Two hand valves on a vacuum oven's control panel shut its pump line and its gas line. Both use this body. Distances along the axis run from the panel's front face.
- Panel: 1.3 mm thick, hole 18.5 mm.
- Stem: thread M12 × 1, from 4 to 16 mm in front when shut. It rises 4 mm, until its shoulder meets a cap with thread M18 × 1 that seats 20 mm in front.
- Stem seal: O-ring up to 10.6 mm across on the stem, to be squeezed to 10 mm; it lies 12 mm behind when shut.
- Seat: a pressed plastic ring, 9.06 mm outside and 6 mm high, with a 6 mm hole. Its sealing face is 30 mm behind.
- Ports for R 1/4 fittings, which enter 9.7 mm: one on the axis, its face 56 mm behind; one sideways, 22 mm behind, its face 18.5 mm from the axis.
- Tight from 0.67 mbar to 0.2 bar overpressure, in solvent vapour.
- 4,000 a year.

All but the side port lies on one axis, so the body is turned from 304 bar, which stands the vapour; only the flats and that port need a mill.

The bore steps down from the front, so that each piece passes the one before it. The stem's thread has a core of 11 mm, and the 10.6 mm O-ring slips through without touching the crests. A taper then leads it into the 10 mm bore. The seat has its own 9 mm step at the bottom, so it passes the side port's edge without being scraped. Both bores are reamed after that port is cut, which removes a burr that could scratch the seat on its way in.

The M18 × 1 neck passes the panel and takes a nut as well as the cap. It is tapped for 18 mm, so the stem's thread, 12 mm long, stays inside it through the whole lift. Two flats, 37 mm apart, hold a spanner, and one of them is the side port's face. The 22 mm tail leaves 4.4 mm of wall round the rear thread.

The model, in OpenSCAD:

```openscad
// Valve body. Angle valve: the rear port leads under the seat, the side port over it. The panel's face is z = 0.

$fn = 96;
eps = 0.01;

SHEET = 1;
EDGE = 0.5;  // chamfer on machined edges
DRILL_POINT = 140;  // the point that carbide drills leave
REAMER_TAKES = 0.2;  // on the diameter
FILM = 0.3;
PIPE_D = 13.157;
PIPE_CORE = 11.8;
PIPE_TAP = 14;
PIPE_RUN_OUT = 2.5;
FINE_PITCH = 1;
VALVE_D = 40;
VALVE_FLAT = 18.5;
VALVE_END = -56;
VALVE_SIDE_Z = -22;
VALVE_WAIST_Z = -33;
VALVE_TAIL = 22;
NECK_D = 18;
NECK_TOP = 20;
SEAT_D = 6;
VALVE_SEAT_Z = -30;
VALVE_BORE = 10;
SEAT_BORE = 9;
SEAT_H = 6;
SEAT_MOUTH_ANGLE = 118;
VALVE_FLOOR_Z = VALVE_SEAT_Z - SEAT_H;
SEAT_MOUTH_Z = VALVE_SEAT_Z + EDGE;
VALVE_REAMED_Z = SEAT_MOUTH_Z + 0.7;
SEAT_REAMED_Z = VALVE_FLOOR_Z + 1;
STEM_THREAD = 12;
STEM_THREAD_Z = 4;
STEM_TAP_Z = STEM_THREAD_Z - 2;
STEM_CORE = STEM_THREAD - FINE_PITCH;
RING_LEAD_Z = [STEM_TAP_Z - 2, STEM_TAP_Z - 3.5];

// Solid of revolution about z from [radius, z] corners.
module turned(profile) {
    rotate_extrude() polygon(profile);
}

// Blind thread below z = 0, with its chamfered mouth and the tap drill's run-out.
module tapping(d, depth, core, drilled) {
    turned([
        [0, eps], [d / 2 + EDGE, eps], [d / 2 + EDGE, 0], [d / 2, -EDGE],
        [d / 2, -depth], [core / 2, -depth], [core / 2, -drilled],
        [0, -drilled - core / 2 / tan(DRILL_POINT / 2)]
    ]);
}

r = VALVE_D / 2;
neck = NECK_D / 2;
tail = VALVE_TAIL / 2;
bore = VALVE_BORE / 2;
shoulder = -FILM - SHEET;
core = STEM_CORE / 2;
drilled = bore - REAMER_TAKES / 2;
seat = SEAT_BORE / 2;
floor = (SEAT_BORE - REAMER_TAKES) / 2;
lead = (drilled - seat) / tan(SEAT_MOUTH_ANGLE / 2);

module blank() {
    intersection() {
        turned([
            [0, VALVE_END], [tail - EDGE, VALVE_END], [tail, VALVE_END + EDGE],
            [tail, VALVE_WAIST_Z], [r - EDGE, VALVE_WAIST_Z], [r, VALVE_WAIST_Z + EDGE],
            [r, shoulder - EDGE], [r - EDGE, shoulder], [neck, shoulder],
            [neck, NECK_TOP - 0.7], [neck - 0.7, NECK_TOP], [0, NECK_TOP]
        ]);
        // spanner flats
        cube([2 * VALVE_FLAT, 2 * VALVE_D, -2 * VALVE_END + 2 * eps], center = true);
    }
}

difference() {
    blank();

    // Stem thread; lead-in and bore for the O-ring; lead-in and bore for the seat
    turned([
        [0, NECK_TOP + eps], [STEM_THREAD / 2 + EDGE, NECK_TOP + eps],
        [STEM_THREAD / 2 + EDGE, NECK_TOP], [STEM_THREAD / 2, NECK_TOP - EDGE],
        [STEM_THREAD / 2, STEM_TAP_Z], [core, STEM_TAP_Z],
        [core, RING_LEAD_Z[0]], [bore, RING_LEAD_Z[1]],
        [bore, VALVE_REAMED_Z], [drilled, VALVE_REAMED_Z], [drilled, SEAT_MOUTH_Z],
        [seat, SEAT_MOUTH_Z - lead], [seat, SEAT_REAMED_Z],
        [floor, SEAT_REAMED_Z], [floor, VALVE_FLOOR_Z], [0, VALVE_FLOOR_Z]
    ]);

    translate([0, 0, VALVE_END - eps])
        cylinder(d = SEAT_D, h = NECK_TOP - VALVE_END + 2 * eps);

    // Rear port
    translate([0, 0, VALVE_END])
        rotate([180, 0, 0])
            tapping(PIPE_D, PIPE_TAP, PIPE_CORE, PIPE_TAP + PIPE_RUN_OUT);

    // Side port
    translate([VALVE_FLAT, 0, VALVE_SIDE_Z])
        rotate([0, 90, 0])
            tapping(PIPE_D, PIPE_TAP, PIPE_CORE, PIPE_TAP + PIPE_RUN_OUT);
}
```
